On top of a robot's forearm a 56 mm conduit keeps a reserve loop, which slides in and out as the wrist turns. Offcuts and a neighbouring hose must not catch in it, so it needs a cover.

The loop and its two clamps stand on a flat plate. Measured from the cover's middle, they take up the width from −117 to +123 and rise 96 above the plate. The conduit leaves forwards, and the loop's bow moves out backwards, so neither end may be closed. The plate has four M6 threads, at ±90 along the arm and ±146 across it.

Two neighbours stand over the cover's edge on the −117 side. The hose runs through a fixed guide, which reaches from 75 to 145 ahead of the cover's middle and in to −108 across, with its underside 114 above the plate and its lower edge toward the cover rounded by 40. The hose, 80 thick, runs on back over the whole foot, in to −126 across and with its underside 132 above the plate. The motors' conduit, about 42 thick, lies along most of that side, with its middle 150 to 160 out and 47 above the plate. It is held in a hinged clamp behind the cover.

A fitter may lean on it with 150 N. It comes off for each inspection of the conduit, and it rides on the forearm, where weight counts. Need: 300 a year.

Both ends stay open, so the cover is a plain bridge: a roof, two sides and two feet turned outward. Four bends in one laser-cut sheet make it, with no welds.

Inside it is 254 wide and 112 high. That leaves 4 beside the nearer clamp, 10 beside the other, and 16 over the top. The roof is 240 long, which puts the screws 30 in from each end. The feet carry clearance holes outside the walls, so the four M6 screws are reached without touching the looped conduit. The cowl can't lift straight up, though: the hose's guide overlaps its front 45 and would stop it after about 7, and the motors' conduit lies over one foot. So that conduit is first let out of its hinged clamp and laid aside. The screw under the guide has 106 free above its head, enough for a hex key. Then the cowl slides 50 back, which brings it 5 clear of the guide. The hose still hangs over that foot, and over the wall by 3. So the cowl is pushed 5 toward the +123 side, lifted about 100, which brings the foot over the loop but not up to the hose, and drawn out on the +123 side.

Two millimetres of 5052-H32 is enough. A hand's 150 N in the middle of the 254 span makes 9.5 N·m even if the sides gave no support. On 240 × 2 that is 60 MPa, about a third of yield. This alloy takes the 3 mm inside radius without cracking. It is powder-coated all over, as there are no threads to mask.

The model, in CadQuery:

```python
"""Conduit cowl: x forward along the arm, y across it. The roof's underside is z = 0, and the plate lies at z = -112."""

import cadquery as cq

CLEARANCE = {6: 6.6}
COWL_HEIGHT = 112

thickness = 2
radius = 1.5 * thickness
outer = radius + thickness

length = 240
bend = 124  # where the roof's flat ends
wall = bend + radius  # the wall's inner face
foot = wall + outer  # where the lip's flat starts
edge = foot + 24
wall_end = outer - COWL_HEIGHT
lip_top = thickness - COWL_HEIGHT

# Half of the folded section, from the middle of the roof to the lip's edge
half = (
    cq.Workplane("YZ")
    .moveTo(0, 0)
    .lineTo(bend, 0)
    .tangentArcPoint((wall, -radius), relative=False)
    .lineTo(wall, wall_end)
    .tangentArcPoint((foot, -COWL_HEIGHT), relative=False)
    .lineTo(edge, -COWL_HEIGHT)
    .lineTo(edge, lip_top)
    .lineTo(foot, lip_top)
    .tangentArcPoint((wall + thickness, wall_end), relative=False)
    .lineTo(wall + thickness, -radius)
    .tangentArcPoint((bend, thickness), relative=False)
    .lineTo(0, thickness)
    .close()
    .extrude(length / 2, both=True)
    .edges("|Z and >Y")
    .fillet(5)
)

result = (
    half.mirror("XZ", union=True)
    .copyWorkplane(cq.Workplane("XY", origin=(0, 0, lip_top)))
    .rarray(2 * 90, 2 * 146, 2, 2)
    .hole(CLEARANCE[6], thickness)
)
```
